Our walking robot mustn't hook its front legs on walls or on other robots. We want a light guard on each front leg, left and right, that touches first and slides along. Nothing reads it electrically.

It is held in the crimp at the knee. Take the crimp's lower mouth as datum, with "up" along the shank. The free hole there is 0.35 mm in diameter and 2 mm deep, directly behind the 0.5 mm shank. The crimp is squeezed shut after the guard is in. Below the mouth, the leg leans outward and its foot ends about 2 mm further out.

The guard may reach up to 10 mm outward. It should give way when pushed, spring back, and add next to no mass. The need is 40 a year, half for each side.

The hole takes a 0.35 mm wire, and music wire of that size springs back after a knock. It goes 1.8 mm up into the crimp, which is enough to squeeze on.

From there it drops about 1 mm, turns outward and up, and runs out in a shallow curl to 7 mm. That is about 5 mm beyond the foot, so the feeler meets a wall first. The bends have a 0.7 mm radius, and the last stretch points straight out. The hard edge of a plain square cut there can catch on a wall instead of sliding along it. This outer end is therefore stoned round, to a radius of 0.15 mm and free of burrs, which leaves a flat only 0.05 mm across.

All bends lie in one plane. Turned half round about the shank, the same piece therefore fits the other leg, and one bending template makes all forty.

CAD program (CadQuery, mm):

```python
"""Feeler."""

from math import tan
import cadquery as cq

TAIL_D = 0.35
FEELER_D, FEELER_R = TAIL_D, 0.7
TIP_R = 0.15  # the outer end is stoned round, so that it slides along a wall
FEELER = [(0, 1.8), (0, -2), (1.9, 0), (2.7, 1.8), (4.4, 1.8), (5.4, 0.8), (7, 0.8)]  # (out, up) from the crimp's lower mouth

corners = [cq.Vector(out, up) for out, up in FEELER]

centre = cq.Workplane("XZ").moveTo(*FEELER[0])
for before, corner, after in zip(corners, corners[1:], corners[2:]):
    come, go = (corner - before).normalized(), (after - corner).normalized()
    back = FEELER_R * tan(come.getAngle(go) / 2)
    start, end = corner - come * back, corner + go * back
    centre = centre.lineTo(start.x, start.y).tangentArcPoint((end.x, end.y), relative=False)
centre = centre.lineTo(*FEELER[-1]).wire()

result = (
    cq.Workplane("XY", origin=(FEELER[0][0], 0, FEELER[0][1]))
    .circle(FEELER_D / 2)
    .sweep(centre)
    .faces(">X")
    .edges()
    .fillet(TIP_R)
)
```
